To tighten a pump's drive belt, a fitter turns a nut behind a fixed wall, and an M10 bolt draws the pump's sliding base toward it. This part joins the bolt to the base. The base is a 10 mm steel plate lying on a flat floor; its rear edge is 37 mm from the wall and moves up to 18 mm nearer. The bolt runs level, 18.5 mm above the floor, and its hexagon head, 16 mm across flats, sits in front of this part. The pull is about 1.2 kN. Oil and vibration are usual. 120 a year are required.

A small upright tab behind the plate's rear edge does it, laser-cut from 8 mm S355. Standing behind the edge and not on top, it leaves its front face flush with the plate's end, and the bolt's head lies over the plate with at most 0.3 mm beneath its flat. The plate is there to keep the head from turning, so that the fitter needs only one spanner, behind the wall. For that the lug's hole sits 0.7 mm lower than the wall's, 17.8 mm above the floor. With both at 18.5 mm the head could turn: the bolt can rise 0.5 mm in its hole, which would bring its axis 9 mm above the plate, and the corners of a standard head may reach only 8.9 mm. From the lower hole the axis rises to about 8.3 mm above the plate, which stops the corners and still leaves the head the 8 mm that it needs. The wall's hole can stay at 18.5 mm: it is 11 mm wide too, so the bolt still runs level, only 0.2 to 0.5 mm lower.

The lug starts 1 mm above the floor, so it doesn't scrape as the base slides, and ends 36 mm above it. It is 50 mm wide at the foot, for the seam on the plate, and tapers toward 30 mm at the top. The seam can't run right across, as a bead under the bolt's head would foul it. Along the plate's top edge the middle 25 mm stay bare; the bead takes the 10 mm on either side and runs on down the lug's flanks. The pull acts up to 17.3 mm above the lug's foot and the top beads hold 9 mm above it, so they carry 1.2 kN x 17.3 / 9 = 2.3 kN. On 2 x 10 mm with a throat of 3 mm that is about 38 MPa, even without the flanks. The hole is 11 mm. The bolt pulls up to 8.3 mm above the plate: 1.2 kN x 8.3 mm on a section of 45 x 8 mm gives about 21 MPa. At the end of its travel 11 mm remain to the wall.

The model, in CadQuery:

```python
"""Draw lug.

The origin is on the front face, level with the wall's hole, 18.5 above the floor (PLATE_Z); y points to the wall, z up.
"""

import cadquery as cq

CLEAR = {3: 3.4, 4: 4.5, 5: 5.5, 6: 6.6, 8: 9, 10: 11, 12: 13.5, 16: 17}  # clearance holes
HULL_Z = 366
PLATE_T = 8
PLATE_Z = HULL_Z + PLATE_T
PUMP_BASE_T = 10
DRAW_LUG = (50, 36)
DRAW_LUG_T = 8
DRAW_Z = PLATE_Z + PUMP_BASE_T + 8.5
DRAW_DROP = 0.7  # the lug's hole is this much below the wall's, so the base stops the corners of the bolt's head


def both(points):
    """A symmetrical outline from its half with positive x."""
    return [*points, *((-x, y) for x, y in reversed(points))]


lug = (
    cq.Workplane("XZ")
    .polyline(both([(DRAW_LUG[0] / 2, PLATE_Z - DRAW_Z + 1), (DRAW_LUG[0] / 2 - 10, PLATE_Z - DRAW_Z + DRAW_LUG[1])]))
    .close()
    .extrude(-DRAW_LUG_T)
    .edges("|Y")
    .fillet(3)
    .faces("<Y")
    .workplane(origin=(0, 0, -DRAW_DROP))
    .hole(CLEAR[10])
)

result = lug
```
